The powder hopper on our spraying drone needs a lid for filling, opened by hand in the field with gloves on. Datum: the middle of the filling opening, on top of its rim, x forward. The rim is 69 mm long, 60 mm wide and 3 mm thick, and carries a 3 mm foam gasket that seals when squeezed to 2 mm. Hinge bushes with 5 mm journals, 4.4 mm long, stick out sideways from y = ±30 at x = 38.5, z = −0.9. They are put in from outside, through the lid, and an M3 screw holds each. At x = −29.5, y = ±40.5 stand two bosses with M3 threads, their tops at z = −7.6. A servo's pedestal begins at x = −39.5. The blower can put 6 kPa under the lid, which lifts it with 25 N. It should open past upright. Fine, dry insecticide powder gets everywhere. Quantity 30 a year.

A gasket only seals if it is squeezed by the right amount every time, so the lid stops on something hard. Two lugs, 3 mm thick, land on the threaded bosses just when the lid's underside is 2 mm above the rim. Upright M3 thumb screws through them pull it down without tools and, with the hinge, hold the 25 N.

The lid is 2.4 mm thick. Three cross ribs, 7 mm deep, stiffen it and drop inside the rim with 1 mm to spare at their ends. Skirts 4 mm thick run down both sides. They carry the lugs at the rear and the hinge eyes at the front, bored 5.3 mm for the 5 mm journals. At the rear the lid overhangs the rim by 1 mm and stays 4 mm clear of the pedestal.

Ribs, skirts and eyes in one piece, 30 times a year, call for sintered PA12.

The model, in build123d:

```python
"""Hatch. Two upright thumb screws draw it down on its gasket until the lugs seat.

The brief's datum, the middle of the opening on top of its rim, lies here at (2.5, 0, 35.4).
"""

from build123d import *

CLEAR = {2: 2.2, 2.2: 2.4, 2.5: 2.7, 3: 3.2, 4: 4.2}
RUN = 0.3  # play in printed bearings
WALL = 2.4
BODY = (41, 27, -29, 11, 6)  # half width, top, bottom, upper and lower corner radius
SEAL_SQUEEZED = 2
HATCH_X0, HATCH_X1, COAMING_Y, COAMING_Z, COAMING_T = -32, 37, 30, 35.4, 3
HATCH_HINGE = (41, 34.5)
HATCH_SKIRT, HATCH_PLAY, HATCH_SEAT = 4, 0.2, BODY[1] + 0.8
HATCH_LOCK, HATCH_LUG, HATCH_RIBS = (-27, 40.5), 3, (-26, 1, 28)
SMALL_BUSH = (5, 4.4, 7, 0.8, CLEAR[3])  # journal, its length, flange, its thickness, bore
CUT = Mode.SUBTRACT


def outline(points, radius=0, plane=Plane.XY):
    with BuildSketch(plane) as sketch:
        area = sum(a[0] * b[1] - b[0] * a[1] for a, b in zip(points, [*points[1:], points[0]]))
        Polygon(*(points if area > 0 else points[::-1]), align=None)
        if radius:
            fillet(sketch.vertices(), radius)
    return sketch.sketch


def side(y):
    """The x-z plane at y; it extrudes toward -y."""
    return Plane.XZ.offset(-y)


def boss(d, start, end, mode=Mode.ADD):
    way = Vector(end) - Vector(start)
    extrude(Face(Wire.make_circle(d / 2, Plane(start, z_dir=way))), way.length, dir=way.normalized(), mode=mode)


def drill(d, start, end):
    boss(d, start, end, CUT)


def block(x, y, z, mode=Mode.ADD, radius=0):
    extrude(outline([(x[0], y[0]), (x[1], y[0]), (x[1], y[1]), (x[0], y[1])], radius, Plane.XY.offset(min(z))), abs(z[1] - z[0]), mode=mode)


under, inner = COAMING_Z + SEAL_SQUEEZED, COAMING_Y + HATCH_PLAY
(hinge_x, hinge_z), skirt, (lock_x, lock_y) = HATCH_HINGE, HATCH_SEAT, HATCH_LOCK
with BuildPart() as hatch:
    block((HATCH_X0 - 1, HATCH_X1), (-inner, inner), (under, under + WALL))
    for y in (-inner, inner + HATCH_SKIRT):
        with BuildSketch(side(y)):
            Polygon((HATCH_X0 - 1, skirt), (hinge_x, skirt), (hinge_x, under + WALL), (HATCH_X0 - 1, under + WALL), align=None)
            with Locations((hinge_x, hinge_z)):
                Circle(under + WALL - hinge_z)
        extrude(amount=HATCH_SKIRT)
    chamfer(hatch.edges().filter_by(Axis.X).group_by(Axis.Z)[-1].filter_by(lambda e: abs(e.center().Y) > inner + 1), 1.2)
    drill(SMALL_BUSH[0] + RUN, (hinge_x, -40, hinge_z), (hinge_x, 40, hinge_z))
    for way in (1, -1):
        block((lock_x - 5, lock_x + 5), (way * (inner + 1), way * (lock_y + 4.5)), (skirt, skirt + HATCH_LUG), radius=2)
        drill(CLEAR[3] + 0.4, (lock_x, way * lock_y, skirt), (lock_x, way * lock_y, skirt + HATCH_LUG))
    for x in HATCH_RIBS:
        block((x - 1, x + 1), (COAMING_T + 1 - COAMING_Y, COAMING_Y - COAMING_T - 1), (under - 7, under))

result = hatch.part
```
